When our humidity switch is calibrated its cover is off, and the dial's normal stops are missing. A fixed post on the circuit board has to keep the dial from overrunning its cam.

The post's axis stands 9.5 mm from the dial's axis. The dial has two fins with round tips of 1.25 mm radius, centred 6.8 mm from its axis; they end 12.5 mm above the board. They are placed for a post 5.5 mm in diameter. Up to 20 mm above the board, other dial parts turn within 4.3 mm of the axis. The board is 1.6 mm thick, with a 5.0 mm hole for soldering. On the bench the dial is turned with up to 0.1 Nm, which puts 17 N on the post. Yearly need: 50,000. Material use counts, as the part does nothing once the cover is on.

The post only has to stand in the fins' way, so it should use little metal. I head it from brass, which solders well: the 4.9 mm tail is extruded forward, then the hollow backward.

It is 14 mm high and so overlaps the fins by 1.5 mm. The bore, 4 mm wide and 11 mm deep, saves about a third of the brass, yet the tube keeps 72% of a solid post's bending resistance. The bottom 3 mm stay solid.

The highest stress is in the tail at the board's face: 17 N x 13.3 mm / 11.6 mm3 = 20 MPa, low for headed brass. The solder joint has the harder task, with only a 0.3 mm shoulder round the tail, so this stop suits the bench and not a forced screwdriver. The tail comes 0.8 mm out of the board's back for its fillet.

The model, in FreeCAD:

```python
"""Stop post."""

import FreeCAD as App
import Part
from FreeCAD import Vector

STOP_D = 5.5
STOP_H = 14
STOP_BORE = 4
STOP_BORE_H = 11
STOP_TAIL_D = 4.9
TAIL_L = 2.4
POINT = 0.2


def stud(tail_d, *steps):
    """A brass stud on the board: its tail, then steps of (diameter, height)."""
    body = Part.makeCylinder(tail_d / 2, TAIL_L, Vector(0, 0, -TAIL_L))
    for d, h in steps:
        body = body.fuse(Part.makeCylinder(d / 2, h))
    body = body.removeSplitter()
    rims = [e for e in body.Edges if isinstance(e.Curve, Part.Circle)]
    rims.sort(key=lambda e: e.CenterOfMass.z)
    return body.makeChamfer(POINT, [rims[0], rims[-1]])


post = stud(STOP_TAIL_D, (STOP_D, STOP_H))
bore = Part.makeCylinder(STOP_BORE / 2, STOP_BORE_H, Vector(0, 0, STOP_H - STOP_BORE_H))

result = post.cut(bore)
Part.show(result)
```
